Job: to carry the elbow joint at the end of a robot's upper arm. Datum: the elbow axis, z pointing away from the shoulder.

- A servo, 23 mm wide, lies between two horns whose outer faces are 39 mm apart. Each horn is 19.8 mm across, with four M2.5 threads on a 14 mm circle, one pair along z. One horn drives, the other runs free and slides 0.4 mm inward to let the part on; its screws then draw it back out.
- The upper arm's tube ends at z = −30 with a face 23.5 mm across, an 8 mm pilot, four M2.5 threads on a 14 mm circle at 45°, and two 2 mm pins 17 mm apart, square to the elbow axis.
- The servo and forearm swing 120° each way from straight.
- A lead clip with two 3.2 mm holes, 14.4 mm apart, sits inside the free horn's side at z = −15.
- Torque: 0.68 N m in a short lift, 1.67 N m at stall.
- Number: 2,000 a year.

A plain U does this job, folded from 1.5 mm 5052 after laser cutting. Its cheeks stand 39 mm apart inside, and its base bears on the tube.

The width decides how far the elbow bends. At 25 mm, the folded forearm's tail passes outside the base. Over the fork's edge the servo's flank still clears the base by about 7 mm at 120°.

The driven cheek twists the base web. A short lift gives 3 × 680 / (25 × 1.5²) = 36 MPa of shear, and stall 89 MPa, below the roughly 110 MPa at which the sheet yields.

The cheeks end in a 12.5 mm radius, 16.5 mm past the axis. Both carry the clip's holes, so the pattern is the same on each side. Two small holes in each cheek lie only 1.3 mm from the bend. They are drilled after folding, which would pull them out of round.

The part in FreeCAD (millimetres):

```python
"""Elbow fork."""

import math
import FreeCAD as App
import Part
from FreeCAD import Vector

SHEET, BEND_R = 1.5, 1.5
M25_HOLE = 2.9
HORN_FACE = 19.5
HORN_PCD, HORN_EYE, HORN_SPARE = 14, 7.5, 2
UPPER_ARM = 101
YOKE_TOP = 41
SMALL_HOLE = 2.8
PILOT_HOLE = 8.3
DOWEL_PCD = 17
DOWEL_SLOT = (2.6, 2.1)
UPPER_TUBE_L = 30
FORK_W, FORK_END = 25, 16.5
FORK_BASE = YOKE_TOP + UPPER_TUBE_L - UPPER_ARM
CLIP_X = 7.2
CLIP_HOLE = 3.2
FORK_CLIP_Z = -15
FORK_HOLES = [(8.6, 8.2, SMALL_HOLE), (CLIP_X, FORK_CLIP_Z, CLIP_HOLE)]
FORK_ROOT_HOLE = (9.5, -24.3)
THROUGH = 60
X, Y, Z = Vector(1, 0, 0), Vector(0, 1, 0), Vector(0, 0, 1)


def on_circle(d, first=0, count=4):
    return [(d / 2 * math.cos(a), d / 2 * math.sin(a)) for a in (math.radians(first + 360 * k / count) for k in range(count))]


TUBE_SCREWS, DOWELS = on_circle(HORN_PCD, 45), on_circle(DOWEL_PCD, 0, 2)


def slot(centre, along, across, length, width):
    """The face of a slot of this overall length and width."""
    r = width / 2
    a, b = along * (length / 2 - r), across * r
    p1, p2, p3, p4 = centre - a - b, centre + a - b, centre + a + b, centre - a + b
    return Part.Face(Part.Wire([
        Part.LineSegment(p1, p2).toShape(),
        Part.Arc(p2, centre + along * (length / 2), p3).toShape(),
        Part.LineSegment(p3, p4).toShape(),
        Part.Arc(p4, centre - along * (length / 2), p1).toShape(),
    ]))


def horn_holes():
    """Four screws on the 14 circle of a 25T disc horn, four spare holes, and room for the centre screw."""
    rows = [(0, 0, HORN_EYE)]
    rows += [(x, z, M25_HOLE) for x, z in on_circle(HORN_PCD)]
    rows += [(x, z, HORN_SPARE) for x, z in on_circle(HORN_PCD, 45)]
    return rows


def tube_holes():
    z, depth = FORK_BASE - SHEET / 2, 2 * SHEET
    tools = [Part.makeCylinder(PILOT_HOLE / 2, depth, Vector(0, 0, z))]
    tools += [Part.makeCylinder(M25_HOLE / 2, depth, Vector(x, y, z)) for x, y in TUBE_SCREWS]
    tools += [slot(Vector(x, y, z), X, Y, *DOWEL_SLOT).extrude(Z * depth) for x, y in DOWELS]
    return tools


def holes(rows):
    return [Part.makeCylinder(d / 2, 2 * THROUGH, Vector(x, -THROUGH, z), Y) for x, z, d in rows]


def mirrored_holes(rows):
    return [(side * x, y, d) for x, y, d in rows for side in (1, -1)]


def rounded_block(half, base, radius):
    """A block with its two lower edges along x rounded."""
    block = Part.makeBox(2 * THROUGH, 2 * half, THROUGH, Vector(-THROUGH, -half, base))
    edges = [e for e in block.Edges
             if abs(e.CenterOfMass.z - base) < 1e-6 and abs(abs(e.CenterOfMass.y) - half) < 1e-6]
    return block.makeFillet(radius, edges)


def channel(inside, base):
    """A U of bent sheet: half its inner width and its outer base."""
    outer = rounded_block(inside + SHEET, base, BEND_R + SHEET)
    return outer.cut(rounded_block(inside, base + SHEET, BEND_R))


FORK_ROOT_HOLES = mirrored_holes([(*FORK_ROOT_HOLE, SMALL_HOLE)])

outline = slot(Vector(0, -THROUGH, FORK_END - THROUGH), Z, X, 2 * THROUGH, FORK_W)
part = channel(HORN_FACE, FORK_BASE).common(outline.extrude(Y * (2 * THROUGH)))
part = part.cut(holes(horn_holes() + mirrored_holes(FORK_HOLES) + FORK_ROOT_HOLES))
part = part.cut(tube_holes())

result = part
Part.show(result)
```
